A folded cover runs over a slide, and near the motor it needs something to hold its side rims. Four are used per machine, so 240 a year.

- Datum: the axis of an M5 screw that comes up through the slide bed, and the bed's surface.
- The inner face of the cover's rim stands 5.5 mm to one side. Its M3 screw is 49 mm above the bed.
- The cover's underside is 56 mm above the bed and must not rest here.
- A guide rail ends 7 mm from the datum axis, along the slide.
- A motor stands 10 mm from the axis, on the side away from the rim.
- Worst load: a knock on the cover, 100 N sideways at the M3 screw.
- Folded covers vary, so the position must allow some adjustment.

This is a small pillar, 12 x 11 mm and 53 mm high. The 11 mm width puts its face against the rim, 5.5 mm from the foot screw. The 12 mm depth leaves 1 mm to the rail's end, and the height stops 3 mm short of the cover.

A 100 N knock bends it by 100 x 49 = 4,900 N mm at the foot. With a section modulus of 236 mm³ round the thread that is 21 MPa, so 6061-T6 is more than strong enough. It is milled from plate and its threads are drilled in a jig.

The M5 thread in the foot is 11 mm deep. The M3 thread goes right through, so the post fits on either side of the slide. There is no dowel: it is pushed against the rim within the play of its foot screw and then tightened.

The part in build123d (millimetres):

```python
"""Cover post."""

from functools import cache
from build123d import *

DOWN = (0, 0, -1)
RIGHT = (1, 0, 0)
BACK = (0, 1, 0)
MIDDLE = [(0, 0)]


def both(size, middle=0):
    return (middle - size / 2, middle + size / 2)


PITCH = {3: 0.5, 4: 0.7, 5: 0.8, 6: 1, 8: 1.25, 16: 2}
TAP_DRILL = {3: 2.5, 4: 3.3, 5: 4.2, 6: 5, 8: 6.8, 16: 14}
COVER_H = 56
COVER_SCREW_H = 49
END_T = 12
COVER_POST_W = 11


def frame_at(origin, x_dir, z_dir):
    return Plane(origin, x_dir, z_dir).location


def on(way, level, pattern=MIDDLE):
    """Places on the face that looks that way and lies at that level; the pattern gives the other two coordinates."""
    k = [abs(c) for c in way].index(1)
    return [frame_at((*p[:k], level, *p[k:]), BACK if k == 0 else RIGHT, way) for p in pattern]


def block(x, y, z, radius=0, mode=Mode.ADD):
    """A rectangle over the spans x and y, with that corner radius, extruded over the span z."""
    with BuildSketch(Plane.XY.offset(min(z))) as outline:
        with Locations((sum(x) / 2, sum(y) / 2)):
            Rectangle(abs(x[1] - x[0]), abs(y[1] - y[0]))
        if radius:
            fillet(outline.vertices(), radius)
    extrude(outline.sketch, abs(z[1] - z[0]), mode=mode)


def drilled(d, places, depth=200, point=False):
    with Locations(*places):
        Cylinder(d / 2, depth, align=(Align.CENTER, Align.CENTER, Align.MAX), mode=Mode.SUBTRACT)
        if point:
            with Locations((0, 0, -depth)):
                Cone(0, d / 2, 0.3 * d, align=(Align.CENTER, Align.CENTER, Align.MAX), mode=Mode.SUBTRACT)


def tapped(m, places, depth=None):
    """Tapped through, or so deep with the tap drill three pitches deeper."""
    drilled(m, places, depth or 200)
    if depth:
        drilled(TAP_DRILL[m], places, depth + 3 * PITCH[m], point=True)


@cache
def make_cover_post():  # set to its cover's rim within the play of its screw
    with BuildPart() as post:
        block(both(END_T), both(COVER_POST_W), (0, COVER_H - 3))
        tapped(5, on(DOWN, 0), 11)
        tapped(3, on(BACK, COVER_POST_W / 2, [(0, COVER_SCREW_H)]))
    return post.part


result = make_cover_post()
```
